Design the bed of a small ball screw stage; 1,200 a year. Datum: underside z = 0, far end x = 0, centreline y = 0.

- Guide rail: 12 mm wide, x = 1.5 to 156.5, underside at z = 12, datum side at y = +6. Six M3 screws from x = 16.5 at 25 pitch enter a loose 5 × 3 tapped strip, top at z = 10.5.
- Guide block: 27 wide, runs from z = 15 up. The carriage sweeps at z = 24.
- Screw support: foot 28.2 wide, x = 159 to 191, on z = 12. M3 at x = 172.5 and 186.5, y = ±10, into two such strips; 3 mm dowels at (163, −5) and (187, 5).
- End plates at x = 0 and 202: M4 at y = ±16.5, z = 10; 3 mm dowels at y = ±18.2, z = 4.
- Below: 6 mm slot nuts, 20 series, 20 apart. Sides: M3 square nuts, adjustable.

The end plate at x = 0 and the screw support each pass on up to 920 N of thrust, at z = 41. Indoor dust.

Nearly everything here runs lengthwise, so I extrude the section in 6063-T6, saw it to 202 mm and machine only what locates. About 240 m a year justifies the die.

The section is a 42 × 23.5 mm channel, 29 mm wide inside. That clears the block by 1 mm a side, and the walls end 0.5 mm under the carriage. Three floor slots take the strips, two slots underneath take the bed's nuts, and one in each side takes the switches' nuts.

The floor is extruded at z = 13.5 and milled to 12 under the rail. The 1.5 mm left standing forms shoulders: the rear one squares the rail, and the front one stands 0.2 mm off. From x = 154 the whole floor is milled for the support.

The ends are drilled from the rail's seat, which keeps the screw parallel to the guide. Dowel holes are reamed to 2.99 mm for a press fit, and the M4 threads are 12 mm deep. Clear anodising is masked at the fits.

The model, in CadQuery:

```python
"""Base."""

import cadquery as cq

WIDTH = 42                      # base, far plate, support and carriage
STROKE, OVERRUN = 100, 0.5      # the overrun keeps the full stroke at any tolerance
CARRIAGE_L = 58.5
SPAN = STROKE + OVERRUN + CARRIAGE_L        # far plate to support: both are the hard stops
EDGE = 0.3                      # broken edges and hole mouths
CORNER_R = 0.5
M4 = 4
M4_CORE = 3.3
DOWEL_D = 3
DOWEL_TIGHT = DOWEL_D - 0.01
DOWEL_CORE, DOWEL_REAM, DOWEL_DRILL = 2.8, 4.5, 5.2
END_DOWELS = [(-18.2, 4), (18.2, 4)]
FOOT_DOWELS = [(4, -5), (28, 5)]            # they take the thrust and the blows on the stop
BASE_L, BASE_H = 202, 23.5
CHANNEL_W, FLOOR_Z = 29, 12                 # the floor as milled, under rail and support
RAW_FLOOR_Z = FLOOR_Z + 1.5                 # as extruded: it stays as the rail's shoulders
SEAT_X, SEAT_R = SPAN - 5, 4.5              # from here on the whole floor is milled, for the support
SHOULDER_PLAY = 0.2                         # the rail lies on its rear shoulder, at y = +6; the front one stands this far off
SEAT_Y = -SHOULDER_PLAY / 2                 # middle of the rail's seat
SLOT_LIP = 1.5
SIDE_SLOT_Z = 17.3
SIDE_SLOT = (3.8, 1.2, 6.8, 4)              # opening, lip, room's width and height: a DIN 562 M3 nut rolls in edgewise and can't turn
FLOOR_SLOT = (3.4, SLOT_LIP + RAW_FLOOR_Z - FLOOR_Z, 5.4, 3.8)      # room under the lips
UNDER_SLOT = (6.2, SLOT_LIP, 12, 4, 2.5)    # slot 6, type B, of the 20 series, for drop-in nuts, as the plates shut its ends
SLOT_Y = 10
PORT_Y, PORT_Z = 16.5, 10
PORT_THREAD, PORT_DRILL = 12, 14.5
RAIL_W = 12
RAIL_SEAT_W = RAIL_W + SHOULDER_PLAY
PORTS = [(-PORT_Y, PORT_Z), (PORT_Y, PORT_Z)]
FLOOR_DOWELS = [(SPAN + x, y, FLOOR_Z) for x, y in FOOT_DOWELS]


def hole(*steps):
    """The room of a stepped hole under z = 0: (diameter, depth) from the mouth down, with a drill's point."""
    outline, top = [(0, 0), (steps[0][0] / 2 + EDGE, 0)], EDGE
    for d, depth in steps:
        outline += [(d / 2, -top), (d / 2, -depth)]
        top = depth
    outline.append((0, -top - 0.182 * steps[-1][0]))
    return cq.Workplane("XZ").polyline(outline).close().revolve(360, (0, 0, 0), (0, 1, 0))


def end_holes(body, room, points):
    """Cuts the room into both ends of the body, at the places (y, z)."""
    for x, way in ((0, -1), (BASE_L, 1)):
        turned = room.rotate((0, 0, 0), (0, 1, 0), way * 90)
        for y, z in points:
            body = body.cut(turned.translate((x, y, z)))
    return body


def t_slot(opening, lip, width, height, flank=0):
    """The room of a T-slot along the base that opens toward +z at the origin; flank bevels the corners of its floor."""
    floor = -lip - height
    half = [
        (opening / 2, 1),
        (opening / 2, -lip),
        (width / 2, -lip),
        (width / 2, floor + flank),
    ]
    if flank:
        half.append((width / 2 - flank, floor))
    outline = half + [(-y, z) for y, z in reversed(half)]
    return cq.Workplane("YZ").polyline(outline).close().extrude(BASE_L)


base = (
    cq.Workplane("XY")
    .box(BASE_L, WIDTH, BASE_H, centered=(False, True, False))
    .cut(
        cq.Workplane("XY", origin=(0, 0, RAW_FLOOR_Z))
        .box(BASE_L, CHANNEL_W, BASE_H, centered=(False, True, False))
    )
    .edges("|X")
    .filter(lambda e: abs(e.Center().z - RAW_FLOOR_Z) > 1)
    .fillet(CORNER_R)
)

for y in (-SLOT_Y, 0, SLOT_Y):
    base = base.cut(t_slot(*FLOOR_SLOT).translate((0, y, RAW_FLOOR_Z)))
for y in (-SLOT_Y, SLOT_Y):
    base = base.cut(t_slot(*UNDER_SLOT).rotate((0, 0, 0), (1, 0, 0), 180).translate((0, y, 0)))
for side in (-1, 1):
    base = base.cut(
        t_slot(*SIDE_SLOT)
        .rotate((0, 0, 0), (1, 0, 0), -side * 90)
        .translate((0, side * WIDTH / 2, SIDE_SLOT_Z))
    )

# seat of the MGN12 rail
base = base.cut(
    cq.Workplane("XY", origin=(0, SEAT_Y, FLOOR_Z))
    .box(BASE_L, RAIL_SEAT_W, BASE_H, centered=(False, True, False))
)
base = (
    base.edges("|X")
    .filter(
        lambda e: abs(e.Center().z - RAW_FLOOR_Z) < 0.01
        and abs(e.Center().y - SEAT_Y) < RAIL_SEAT_W / 2 + 0.01
    )
    .chamfer(EDGE)
)

# seat of the support
base = base.cut(
    cq.Workplane("XY", origin=(SEAT_X, 0, FLOOR_Z))
    .box(BASE_L, CHANNEL_W, RAW_FLOOR_Z - FLOOR_Z, centered=(False, True, False))
    .edges("|Z")
    .fillet(SEAT_R)
)

port = hole((M4, PORT_THREAD), (M4_CORE, PORT_DRILL))
dowel_hole = hole((DOWEL_TIGHT, DOWEL_REAM), (DOWEL_CORE, DOWEL_DRILL))
base = end_holes(base, port, PORTS)
base = end_holes(base, dowel_hole, END_DOWELS)
for place in FLOOR_DOWELS:
    base = base.cut(dowel_hole.translate(place))

result = base
```
